A wing's tubular spar stops 1,500 mm from the aircraft's middle, but the wing goes on. We need a member under the upper skin that takes over the compression from there outward, overlapping the tube from y 1,015 and reaching the last rib at y 2,020.

It lies against the rear face of a 6 mm plywood web. The skin's inner face above it is at z 615 at y 1,015, 609 at y 1,500 and 599 at y 2,020, in a slight curve. At y 1,500 the two skins' inner faces are 42 apart; a separate member under the lower skin takes the tension. Ribs cross the web at six places and may be notched.

The bending moment at y 1,500 is 88 N m at 3.5 g, and it falls to almost nothing at the last rib. Two per aircraft, 80 a year.

Depth is scarce, so the member must be slim and strong. I make it a strip of 7075-T6, 3 mm thick, on edge against the web. It is 9 mm deep at its inner end and 5 at the tip, following the moment.

At y 1,500 it is 7.1 deep, or 21 mm². The two members' middles are then about 35 apart, so the force is 88,000 / 35 = 2.5 kN and the stress 119 MPa. A spruce strip of that size would crush.

A strip this thin would buckle if it stood free. Glue along the web and the skin holds it on two sides. It runs unbroken through notches in the ribs, since a joint at each rib would put the whole force through glue.

The laser cuts the curved upper edge directly from sheet. Anodising gives the glue its surface.

The model, in CadQuery:

```python
"""Upper spar cap. Bonded along the main web; the ribs are notched for it, so it runs unbroken. Its x and y are the panel's y and z."""

import cadquery as cq

BOND = 0.1  # glue line
THICK_PLY = 6
TAB_PLAY = 0.25

SKIN = 1.4
# control points of the wing's upper face
ROOT_FOIL = ((0, 582), (-2, 606), (-62, 643), (-180, 621.4), (-282, 593.8))
TIP_FOIL = ((-122, 582), (-123, 595), (-156, 609), (-235, 606.5), (-282, 593.8))
BOOM_Y = 670
PYLON_WIDTH = 12
SPAR_X = -128
OUTER_ROOT, OUTER_TIP = BOOM_Y + PYLON_WIDTH / 2, 2020
MAIN_WEB = SPAR_X - 26
SPAR_CAP, SPAR_CAP_FROM = (3, 9, 5), 1015  # thickness, and depth at each end: they carry the wing beyond the spar tube


def solve(function, low, high):
    """Where a function that changes its sign once between low and high is zero."""
    rising = function(high) > function(low)
    for _ in range(22):
        middle = (low + high) / 2
        low, high = (low, middle) if (function(middle) > 0) == rising else (middle, high)
    return middle


def bezier(points, t):
    while len(points) > 1:
        points = [a + (b - a) * t for a, b in zip(points, points[1:])]
    return points[0]


def foil_point(y, t, wall):
    """A point of the outer wing's upper face, a wall's thickness under the outside: t runs from the nose (0) back (1)."""
    ends = []
    for foil in (ROOT_FOIL, TIP_FOIL):
        controls = [cq.Vector(*p) for p in foil]
        along = bezier([b - a for a, b in zip(controls, controls[1:])], t).normalized()
        normal = cq.Vector(-along.y, along.x)
        ends.append(bezier(controls, t) + normal * wall)
    point = ends[0] + (ends[1] - ends[0]) * ((y - OUTER_ROOT) / (OUTER_TIP - OUTER_ROOT))
    return cq.Vector(point.x, y, point.y)


def foil_height(x, y, wall):
    t = solve(lambda t: foil_point(y, t, wall).x - x, 0, 1)
    return foil_point(y, t, wall).z


SPAR_CAP_X = MAIN_WEB - (THICK_PLY + SPAR_CAP[0] + TAB_PLAY) / 2


def spar_cap_heights(y):
    """A cap's edge against the skin, and its other edge."""
    thickness, root, tip = SPAR_CAP
    height = min(foil_height(SPAR_CAP_X + side * thickness / 2, y, SKIN + BOND) for side in (-1, 1))
    depth = root + (tip - root) * (y - SPAR_CAP_FROM) / (OUTER_TIP - SPAR_CAP_FROM)
    return height, height - depth


stations = [SPAR_CAP_FROM + (OUTER_TIP - SPAR_CAP_FROM) * k / 6 for k in range(7)]
outer, inner = ([(y, spar_cap_heights(y)[k]) for y in stations] for k in (0, 1))

result = (
    cq.Workplane("XY")
    .spline(outer)
    .lineTo(*inner[-1])
    .spline(inner[-2::-1], includeCurrent=True)
    .close()
    .extrude(SPAR_CAP[0] / 2, both=True)
)
```
